Bed of a motor-driven slide for light indoor machines; 1,000 a year. Datum: x = 0 at the motor end, y = 0 midway, z = 0 underneath.

- End plates at x = 0 and 300: M5 screws at y ±10 and ±30, z 10, entering 11.5 mm; 3 mm dowels at y ±20, z 16, entering 4 mm.
- Two parallel rails, 12 wide, y ±22, underside z 19, x 52 to 299. Ten M3 screws each, from x 57 every 25 mm, enter 4.5 mm.
- Bearing plate, 80 x 14, foot at z 19.7, x 34.5 to 48.5. M5x16 screws from below (y ±20) must enter it 9 mm; 3 mm dowels (y ±36.5) enter the bed 4 mm.
- Users' 20-series nuts, slot 6: underneath at y ±10 and ±30, in both sides at z 10, on top at y ±10.

Loads: 981 N down on the rails, 1,244 N along x at z 45.5. Keep it light, and under 90 mm wide.

The slots run the full length and the bed must be light, so it is an extrusion in 6063-T6, which extrudes well into hollow sections. A thousand beds use 300 m a year, enough for a die. The section is 80 x 20 mm.

The rails need threads where a normal slotted profile is hollow. So 7 mm lands lie between the upper slots, and the two outer grooves on top are plain, 5 mm deep, without undercuts. After milling, 6 mm of land remains for the M3 screws.

An extruded face isn't straight enough for rails. Seats 1 mm deep are milled, with shoulders at y ±16 to line the rails up. The bearing plate's pad, 0.3 mm deep, is cut with them, so that it agrees with the rails.

Counterbores 13.5 mm deep from below let the bearing plate's screws bear on 6.2 mm of solid land and enter the plate 9.8 mm. The end screws use the section's own round ports, tapped 14 mm deep.

The part in CadQuery (millimetres):

```python
"""Base."""

import math
import cadquery as cq

WIDTH = 80
LEAD_IN = 0.3
DRILL_ANGLE = 140
PITCH = {3: 0.5, 4: 0.7, 5: 0.8, 6: 1, 10: 1}
CLEARANCE = {3: 3.4, 4: 4.5, 5: 5.5}
BASE_L = 300
BASE_H = 20
BASE_R = 1.5
CELL = 20
CELL_YS = [k * CELL for k in (-1.5, -0.5, 0.5, 1.5)]
SLOT_MOUTH = 6.2
SLOT_LIP = 1.6
SLOT_INSIDE = 10.6
SLOT_FLOOR = 5.4
CORE = 7.8  # square round each screw port
VOID_NECK = 5.8
LAND = 7
GROOVE_DEPTH = 5  # the two outer grooves on top have no undercut, so the rails stand on solid metal
SECTION_R = 0.4
SEAT_DEPTH = 1  # milled seat; its shoulder lines up the rail
SEAT_W = 16
SEAT_R = 5
PAD_DEPTH, PAD_MARGIN = 0.3, 0.5  # milled pad under the bearing plate, cut with the rail seats
PAD_Z = BASE_H - PAD_DEPTH
END_SCREW = 5
END_TAP_DEPTH = 14
DOWEL_D, DOWEL_L = 3, 8  # ISO 2338
DOWEL_TIGHT = 0.02
DOWEL_OUT = 4  # how far a dowel stands out of the base
DOWEL_SPARE = 1.5  # hole beyond the dowel's end
DOWEL_Z = 16  # in the base's ends
DOWEL_Y = 36.5  # in the pad, through the base's upper corners
SUPPORT_X = 34.5
SUPPORT_T = 14
SUPPORT_SCREW = 5
SUPPORT_SINK_D, SUPPORT_SINK = 11, 13.5  # from the base's underside: the heads bear on the solid lands
RAIL_Y = 22
RAIL_X = 52
RAIL_Z = BASE_H - SEAT_DEPTH
SEAT_X = RAIL_X - SEAT_R  # the seat runs out under the bearing plate
RAIL_W = 12
RAIL_PITCH, RAIL_FIRST, RAIL_HOLES = 25, 5, 10
RAIL_SCREW = 3
SIDES = (-1, 1)
RAIL_HOLE_XS = [RAIL_FIRST + k * RAIL_PITCH for k in range(RAIL_HOLES)]
SUPPORT_MID = SUPPORT_X + SUPPORT_T / 2
END_HOLES = [(y, BASE_H / 2) for y in CELL_YS]
END_DOWELS = [(side * CELL, DOWEL_Z) for side in SIDES]
SUPPORT_DOWELS = [(SUPPORT_MID, side * DOWEL_Y) for side in SIDES]
SUPPORT_HOLES = [(SUPPORT_MID, side * CELL) for side in SIDES]


def facing(way, x):
    """The plane of a face across the stage that looks along way, 1 or -1."""
    return cq.Workplane(cq.Plane(origin=(x, 0, 0), xDir=(0, way, 0), normal=(way, 0, 0)))


def level(z):
    return cq.Workplane("XY", origin=(0, 0, z))


def point_length(d):
    return d / 2 / math.tan(math.radians(DRILL_ANGLE / 2))


def bore(body, plane, points, d, depth):
    """Flat-bottomed or through holes with a lead-in."""
    return body.copyWorkplane(plane).pushPoints(points).cskHole(d, d + 2 * LEAD_IN, 90, depth)


def drilled(body, plane, points, d, depth):
    """Blind holes that end in the drill's point."""
    r = d / 2
    drill = (
        cq.Workplane("XZ")
        .polyline([(0, 0), (r + LEAD_IN, 0), (r, -LEAD_IN), (r, -depth), (0, -depth - point_length(d))])
        .close()
        .revolve()
        .val()
    )
    return body.copyWorkplane(plane).pushPoints(points).cutEach(lambda loc: drill.moved(loc), True)


def slot_outline():
    """A T-slot about its screw port, opening toward +y."""
    face, slope_top = CELL / 2, (CORE + SLOT_INSIDE - SLOT_FLOOR) / 2
    half = [(SLOT_MOUTH / 2, face + 1), (SLOT_MOUTH / 2, face - SLOT_LIP), (SLOT_INSIDE / 2, face - SLOT_LIP), (SLOT_INSIDE / 2, slope_top), (SLOT_FLOOR / 2, CORE / 2)]
    return [(-u, v) for u, v in half] + half[::-1]


def void_outline():
    """The hollow between two screw ports, about its middle; a land forms its roof."""
    side, floor, roof = (CELL - CORE) / 2, BASE_H / 2 - SLOT_LIP, BASE_H / 2 - LAND
    knee = SLOT_FLOOR / 2 + side - VOID_NECK / 2
    half = [(VOID_NECK / 2, -floor), (VOID_NECK / 2, -knee), (side, -SLOT_FLOOR / 2), (side, roof)]
    return half + [(-u, v) for u, v in half[::-1]]


def extrusion():
    """The base's extrusion, with its section in (y, z)."""
    body = cq.Workplane("YZ").center(0, BASE_H / 2).rect(WIDTH, BASE_H).extrude(BASE_L)

    slot = cq.Workplane("YZ").polyline(slot_outline()).close().extrude(BASE_L)
    slots = [(y, 0) for y in CELL_YS[1:-1]] + [(y, 180) for y in CELL_YS] + [(CELL_YS[0], 90), (CELL_YS[-1], -90)]
    for y, angle in slots:
        body = body.cut(slot.rotate((0, 0, 0), (1, 0, 0), angle).translate((0, y, BASE_H / 2)))

    grooves = (
        cq.Workplane("YZ")
        .pushPoints([(CELL_YS[0], BASE_H), (CELL_YS[-1], BASE_H)])
        .rect(SLOT_MOUTH, 2 * GROOVE_DEPTH)
        .extrude(BASE_L)
    )
    body = body.cut(grooves)

    void = cq.Workplane("YZ").polyline(void_outline()).close().extrude(BASE_L)
    for y in (-CELL, 0, CELL):
        body = body.cut(void.translate((0, y, BASE_H / 2)))

    body = body.edges("|X exc ((<Y or >Y) and (<Z or >Z))").fillet(SECTION_R)
    body = body.edges("|X and (<Y or >Y) and (<Z or >Z)").fillet(BASE_R)
    return body.copyWorkplane(facing(1, BASE_L)).pushPoints(END_HOLES).hole(END_SCREW - PITCH[END_SCREW])


base = extrusion()

# rail seats
seats = (
    level(RAIL_Z)
    .pushPoints([(SEAT_X + BASE_L / 2, side * (RAIL_Y + (SEAT_W - RAIL_W) / 2)) for side in SIDES])
    .rect(BASE_L, SEAT_W)
    .extrude(SEAT_DEPTH)
    .edges("|Z")
    .fillet(SEAT_R)
)
base = base.cut(seats)

# the bearing plate's pad
pad = level(PAD_Z).center(SUPPORT_MID, 0).rect(SUPPORT_T + 2 * PAD_MARGIN, WIDTH).extrude(PAD_DEPTH)
base = base.cut(pad)

base = bore(base, level(RAIL_Z), [(RAIL_X + x, side * RAIL_Y) for x in RAIL_HOLE_XS for side in SIDES], RAIL_SCREW, LAND)

for end in (facing(-1, 0), facing(1, BASE_L)):
    base = bore(base, end, END_HOLES, END_SCREW, END_TAP_DEPTH)
    base = drilled(base, end, END_DOWELS, DOWEL_D - DOWEL_TIGHT, DOWEL_L - DOWEL_OUT + DOWEL_SPARE)

underside = cq.Workplane(cq.Plane(origin=(0, 0, 0), xDir=(1, 0, 0), normal=(0, 0, -1)))
base = (
    base.copyWorkplane(underside)
    .pushPoints(SUPPORT_HOLES)
    .cboreHole(CLEARANCE[SUPPORT_SCREW], SUPPORT_SINK_D, SUPPORT_SINK)
)

base = bore(base, level(PAD_Z), SUPPORT_DOWELS, DOWEL_D - DOWEL_TIGHT, LAND)

result = base
```
